We need a hub that joins a cutting disc to its motor shaft, 30,000 a year.

Take the shaft's shoulder as zero and measure downward. The shaft is 8 mm across, its shoulder 10 mm. A 2 x 2 x 10 key sits in it from 4 to 14 mm. The disc's top face lies at 18.5 mm and is drawn up against the hub by an M4 screw in the shaft's end, at 18 mm. A hexagonal socket on the disc, 22.1 mm across flats, rises 6.5 mm from that face. A fixed guard with a 30 mm hole surrounds the hub from 6.5 to 9 mm.

The shaft runs at 3,300 rpm with up to 0.28 N m, and the blades sometimes hit roots. The disc must run true. Wet grass reaches the hub.

True running decides this part. Bore and end faces have to be square to each other, so it is turned from aluminium hexagon bar, reamed to 8 mm and faced to a length of 18.5 mm. The screw then clamps disc, hub and shoulder into one stack.

The bar's own 22 mm hexagon stays on the lowest 8 mm and drives the disc without further milling. It ends at 10.5 mm, which is 1.5 mm below the guard. Above it the hub is turned to 20 mm and passes the guard's hole with 5 mm all round.

A 2 mm keyway is broached right through. The key stands 0.8 mm into the hub and, without its chamfer and round ends, bears on 0.6 x 8 mm: 0.28 N m at 4.4 mm is 64 N, or 13 MPa, which is light for 6061. A small chamfer at the top of the bore clears the corner of the shaft's shoulder.

CAD program (build123d, mm):

```python
"""Disc hub. It stands on the disc's top face at z = 0, and z points up: the shaft's shoulder lies at z = 18.5."""

import math
from itertools import pairwise
from build123d import *

CUT_Z = 40
HUB_AF = 22
DISC_T = 2.5
DISC_Z = CUT_Z + 1
HUB_TOP = 62


def slope(degrees):
    return math.tan(math.radians(degrees))


def polar(radius, degrees, centre=(0, 0)):
    return centre[0] + radius * math.cos(math.radians(degrees)), centre[1] + radius * math.sin(math.radians(degrees))


def oblong(length, width, radius=0, x=0, y=0):
    return [(x + i * length / 2, y + j * width / 2, radius) for i, j in ((1, 1), (-1, 1), (-1, -1), (1, -1))]


def hexagon(across_flats, radius=0):
    return [(*polar(across_flats / math.sqrt(3), 60 * k), radius) for k in range(6)]


def outline(corners, z=0, grow=0):
    """The wire through these corners at height z, moved outward by grow."""
    points, turns = [Vector(c[0], c[1], z) for c in corners], []
    sense = math.copysign(1, sum(a.cross(b).Z for a, b in pairwise(points + points[:1])))
    for k, corner in enumerate(corners):
        come, go = (points[k] - points[k - 1]).normalized(), (points[(k + 1) % len(points)] - points[k]).normalized()
        bend = math.atan2(come.cross(go).Z, come.dot(go))
        tip = points[k] + (come + go).cross(Vector(0, 0, sense)) * (grow / (1 + come.dot(go)))
        radius = max(corner[2] + grow * math.copysign(1, bend * sense), 0.3) if corner[2:] and corner[2] else 0
        reach = radius * math.tan(abs(bend) / 2)
        turns.append((tip - come * reach, tip + (go - come).normalized() * radius * (1 / math.cos(bend / 2) - 1), tip + go * reach))
    edges = []
    for k, ((start, middle, end), following) in enumerate(pairwise(turns + turns[:1])):
        assert (following[0] - end).dot(points[(k + 1) % len(points)] - points[k]) > -1e-6, f"the radius at {corners[k]} runs into the next"
        edges += [Edge.make_three_point_arc(start, middle, end)] if (end - start).length > 1e-6 else []
        edges += [Edge.make_line(end, following[0])] if (following[0] - end).length > 1e-6 else []
    return Wire(edges)


def prism(corners, z0, z1, grow=0, draft=0, on=Plane.XY):
    """The outline from z0 to z1; with draft it narrows on its way."""
    if not draft:
        return on.location * Solid.extrude(Face(outline(corners, z0, grow)), (0, 0, z1 - z0))
    return on.location * Solid.make_loft([outline(corners, z0, grow), outline(corners, z1, grow - abs(z1 - z0) * slope(draft))], ruled=True)


def turned(profile, x=0, y=0):
    """A section in (r, z), revolved about an upright axis."""
    return Pos(x, y) * Solid.revolve(Plane.XZ.location * Face(outline(profile)), 360, Axis.Z)


DISC_HUB_L, DISC_HUB_HEX, DISC_HUB_D, KEYWAY = HUB_TOP - DISC_Z - DISC_T, 8, 20, (2, 5)

with BuildPart() as hub:
    add(prism(hexagon(HUB_AF), 0, DISC_HUB_HEX))
    add(turned([(0, DISC_HUB_HEX), (DISC_HUB_D / 2, DISC_HUB_HEX), (DISC_HUB_D / 2, DISC_HUB_L - 0.5), (DISC_HUB_D / 2 - 0.5, DISC_HUB_L), (0, DISC_HUB_L)]))
    add(turned([(0, 0), (4, 0), (4, DISC_HUB_L - 0.4), (4.4, DISC_HUB_L), (0, DISC_HUB_L)]), mode=Mode.SUBTRACT)
    add(prism(oblong(KEYWAY[1], KEYWAY[0], 0, KEYWAY[1] / 2), 0, DISC_HUB_L), mode=Mode.SUBTRACT)  # for a key DIN 6885 2 x 2

result = hub.part
```
